- Holds a toy drone's folding rotor beam at either end of an 85° swing, and lets it snap over between them.
- Datum: distances outward from the body's centreline, heights from the hinge pin's axis, which lies 23.8 mm out.
- The beam carries a greased lobe, radius 0.8, its centre 1.7 from the axis. It stands 43° inward of vertical when open and 42° outward when folded, in a channel 4.4 wide.
- The seat faces down at height 2.8: a boss for a 1.4 screw at 9 mm, and a rib whose outer edge is at 14.5 mm. A 1.2 peg stands at 11.6 mm, 1.5 to one side.
- Guides 3.6 apart stand at 21.3 mm. Over the pin the roof is 4.0 above the axis; it falls outward by 15°.
- Hold at least 15 N mm at the open end; let go below 40 N mm.
- 200,000 a year.

The lobe rises and falls again over the swing, so a leaf with a downward nose right over the pin gives a valley on each side of it. The nose bends down by 45° and then up by 70°, both at R1.6. Its underside lies about 1 mm above the axis, and the lobe lifts it by about 1.5 mm at mid-swing.

I estimate 21 N there. At the rib that gives 6 × 21 × 9.3/(9.2 × 0.4²) = 800 MPa. Only hard spring steel bears this: 301 stainless, 0.4 mm thick, with a tensile strength of about 1350 MPa. The leaf narrows from 9.2 mm at the rib to 3.4 mm at the nose, so the stress stays nearly even along it, and the nose fits between guides and channel.

Screw and peg holes have play, so the guides do the fine locating. It is stamped from strip rolled along the leaf, then tumbled so that its edges don't scrape the lobe. Wear needs a life test.

CAD program (CadQuery, mm):

```python
"""Detent leaf. Lies along x, from the middle of the body outward; z = 0 is the underside of its flat, 2.4 above the pin's axis."""

import math

import cadquery as cq

CLEAR_D = 1.7
LEAF_THICK = 0.4
LEAF_CORNER = 1
LEAF_SCREW_Y = 9
LEAF_PEG_AT = (11.6, 1.5)
LEAF_PEG_D = 1.4
LEAF_ROWS = [(7, 2), (13.5, 4.6), (15, 4.6), (20.8, 1.7)]  # x, half width
NOSE_Y = 21
NOSE_R = 1.6
NOSE_DOWN = 45
NOSE_RAMP = 0.45
NOSE_UP = 70
NOSE_TAIL = 0.42


def leaf_plan(end):
    rows = [*LEAF_ROWS, (end, LEAF_ROWS[-1][1])]
    return [*((x, -half) for x, half in rows), *rows[::-1]]


def beside(point, heading, distance):
    """The point moved to the left of its heading."""
    return (point[0] - distance * math.sin(heading), point[1] + distance * math.cos(heading))


def ahead(point, heading, distance):
    """The point moved along its heading."""
    return (point[0] + distance * math.cos(heading), point[1] + distance * math.sin(heading))


mean = NOSE_R + LEAF_THICK / 2
half = LEAF_THICK / 2
fall = math.radians(-NOSE_DOWN)
rise = math.radians(NOSE_UP - NOSE_DOWN)

# the middle line of the nose
down = beside((NOSE_Y, half - mean), fall, mean)
ramp = ahead(down, fall, NOSE_RAMP)
up = beside(beside(ramp, fall, mean), rise, -mean)
tail = ahead(up, rise, NOSE_TAIL)

strip = (
    cq.Workplane("XZ")
    .moveTo(0, 0)
    .lineTo(NOSE_Y, 0)
    .tangentArcPoint(beside(down, fall, -half), relative=False)
    .lineTo(*beside(ramp, fall, -half))
    .tangentArcPoint(beside(up, rise, -half), relative=False)
    .lineTo(*beside(tail, rise, -half))
    .lineTo(*beside(tail, rise, half))
    .lineTo(*beside(up, rise, half))
    .tangentArcPoint(beside(ramp, fall, half), relative=False)
    .lineTo(*beside(down, fall, half))
    .tangentArcPoint((NOSE_Y, LEAF_THICK), relative=False)
    .lineTo(0, LEAF_THICK)
    .close()
    .extrude(6, both=True)
)

points = leaf_plan(NOSE_Y + 10)
plan = (
    cq.Sketch()
    .polygon([*points, points[0]])
    .vertices()
    .fillet(LEAF_CORNER)
    .reset()
    .push([(LEAF_SCREW_Y, 0)])
    .circle(CLEAR_D / 2, mode="s")
    .reset()
    .push([LEAF_PEG_AT])
    .circle(LEAF_PEG_D / 2, mode="s")
    .reset()
)

result = strip.intersect(cq.Workplane("XY").placeSketch(plan).extrude(3, both=True))
```
